Between a robot carriage's 30 mm steel plate and each left-hand runner block sits a part that sets the plate 23 mm above the block and lines it up sideways. The block's top is 100 mm wide, its steel body is 106 mm long, and it has four M10 threads 41 mm across and 31 mm along from its middle; the screws come down through the plate. The block may be pressed with 14 kN or lifted with 7 kN. The drive pushes the carriage outwards, towards the left, with up to 3.4 kN shared by three blocks. The plate is plasma-cut and not flat enough to sit on the blocks directly. A year takes 180.

Welding the part to the plate and machining it afterwards makes the raw plate's flatness unimportant. All the carriage's spacers are milled in one set-up, so the faces that meet the blocks lie in one plane.

It is S235 flat bar, 110 x 200 mm and 23 mm thick over the block.

A lip, 10 mm wide and 5 mm deep, reaches down the block's inner side. The drive pushes the carriage outwards, which presses the lip against the block, so the side force doesn't rely on screw friction. There is no play: the block is set against the lip before the screws are tightened. An 0.8 mm chamfer on the lip's lower edge leads it over the block.

Four 11 mm holes let the M10 screws through with half a millimetre to every side, so that the lip and not the screws decides the position.

The model, in FreeCAD:

```python
"""Datum spacer."""

import FreeCAD as App
import Part
from FreeCAD import Vector

BLOCK_W = 100
BLOCK_HOLES = [(x, y) for x in (-41, 41) for y in (-31, 31)]
SPACER_W, SPACER_L, SPACER_T, SPACER_LIP = 110, 200, 23, 5
CLEAR = {3: 3.4, 5: 5.5, 6: 6.6, 8: 9, 10: 11, 12: 13.5, 16: 17.5, 20: 22}
LEAD_IN = 0.8
DOWN = Vector(0, 0, -1)

SPACER_BORES = [Part.makeCylinder(CLEAR[10] / 2, SPACER_T, Vector(x, y, SPACER_T), DOWN) for x, y in BLOCK_HOLES]
play = 0

lip = BLOCK_W / 2 + play
profile = [
    (-BLOCK_W / 2, 0),
    (lip, 0),
    (lip, LEAD_IN - SPACER_LIP),
    (lip + LEAD_IN, -SPACER_LIP),
    (SPACER_W - BLOCK_W / 2, -SPACER_LIP),
    (SPACER_W - BLOCK_W / 2, SPACER_T),
    (-BLOCK_W / 2, SPACER_T),
]
points = [Vector(x, -SPACER_L / 2, z) for x, z in profile]
part = Part.Face(Part.makePolygon(points + points[:1])).extrude(Vector(0, SPACER_L, 0))
part = part.cut(SPACER_BORES)

result = part
Part.show(result)
```
